A small wheeled school robot slides on two front runners, each of which also carries a battery case. Design the runner; 40,000 are needed a year.

Datum: the axis of the leg's pin. Distances are given as ahead / outward.
- The 3.84 mm pin comes up from below at 0/0 into a beam 12 mm square, whose end rests on the runner.
- A bracket below has 3.84 mm pegs, 2.8 mm long, at 12/0, 12/12 and 6/6.
- The battery case above has the same pegs at 36/12 and 72/12.
- An M3.5 screw at 96/0 has its head below, as the skid, and its nut above.
- The leg's face stands 6 mm behind the datum. The other runner's space begins 12 mm inward.
- Pegs and pin must grip, and pupils take the joints apart again.
- Worst load: the robot's whole 3.8 N upward at the skid.
- The same piece should serve left and right, and be usable elsewhere in a kit with a 12 mm grid.

All the joints fall on a 12 mm grid or halfway between its holes, so the runner can be an ordinary kit plate: two by nine main holes with a staggered row between them, 24 × 108 × 3 mm. Turned half round it fits the other side, and one mould serves both.

It is moulded in ABS, which springs back after a 3.84 mm peg has stretched a 3.8 mm hole. Ordinary moulding scatter, about 0.05 mm, could use up this 0.04 mm of grip, so the tools for holes and pegs are trimmed to hold the fit within 0.02 mm. Each of these holes has a 0.3 mm lead-in. One main hole in the middle row is 5.4 mm wide; no joint here uses it.

Honeycomb pockets 0.4 mm deep on both faces save plastic and leave a ring round each hole. The worst section is the row 12 mm ahead of the pin. There 3.8 N × 84 mm = 319 N mm acts on 16.4 mm of width between the holes. Counting only the 2.2 mm left under the pockets, the stress is 24 MPa, against about 40 MPa at yield.

CAD program (CadQuery, mm):

```python
"""Ski, the runner. The origin is the middle of the plate. On the left runner X points outward and Y backward, and the pin's hole is at (-6, 48)."""

import math
import cadquery as cq

PITCH = 12
HALF = PITCH / 2
PLATE = 3
HOLE = 3.8
AXLE_HOLE = 5.4  # one wider hole in the middle row of each plate
LEAD_IN = 0.3
RELIEF = 0.4
RIB = 0.9
RING = 5.6
COMB_HALF_WIDTH = 5
COMB_HALF_SIDE = 2.8
PLATE_CORNER = 0.5
SKI_HOLES = 9
SIDES = (1, -1)  # the plate's upper face, its lower


def steps(count):
    """Places of count holes in a row, about its middle."""
    return [(k - (count - 1) / 2) * PITCH for k in range(count)]


def mouths(part):
    """The rims of the kit's holes in this piece."""
    return part.edges("%CIRCLE").filter(lambda edge: math.isclose(edge.radius(), HOLE / 2))


def comb():
    """The six-sided rib round one hole, its points along Y."""
    corners = [(0, HALF), (-COMB_HALF_WIDTH, COMB_HALF_SIDE), (-COMB_HALF_WIDTH, -COMB_HALF_SIDE)]
    corners += [(-x, -y) for x, y in corners]
    outer, inner = [
        cq.Workplane("XY").polyline(corners).close().offset2D(d, "intersection").extrude(2 * RELIEF)
        for d in (RIB / 2, -RIB / 2)
    ]
    return outer.cut(inner)


def perforated(width, length, combs, holes, axle_holes):
    """A plate of this size, with the honeycomb sunk into both faces and a ring round each hole."""
    pockets = cq.Workplane("XY").rect(width - 2 * RIB, length - 2 * RIB).extrude(2 * RELIEF)
    rib = comb()
    for x, y in combs:
        pockets = pockets.cut(rib.translate((x, y, 0)))
    pockets = (
        pockets
        .cut(cq.Workplane("XY").pushPoints(holes).circle(RING / 2).extrude(2 * RELIEF))
        .cut(cq.Workplane("XY").pushPoints(axle_holes).circle(AXLE_HOLE / 2 + RIB).extrude(2 * RELIEF))
    )
    open_pockets = pockets.solids().filter(lambda pocket: pocket.Volume() > RIB ** 2 * 2 * RELIEF)

    part = (
        cq.Workplane("XY")
        .box(width, length, PLATE)
        .edges("|Z").fillet(PLATE_CORNER)
        .faces(">Z").workplane(origin=(0, 0, 0))
        .pushPoints(holes).hole(HOLE)
        .pushPoints(axle_holes).hole(AXLE_HOLE)
    )
    part = mouths(part).chamfer(LEAD_IN)
    for side in SIDES:
        part = part.cut(open_pockets.translate((0, 0, side * PLATE / 2 - RELIEF)))
    return part


columns = 2
rows = SKI_HOLES

main = [(x, y) for x in steps(columns) for y in steps(rows)]
staggered = [(x, y) for x in steps(columns - 1) for y in steps(rows - 1)]
axle = (steps(columns)[0], steps(rows)[rows // 2])

result = perforated(columns * PITCH, rows * PITCH, main, [h for h in main + staggered if h != axle], [axle])
```
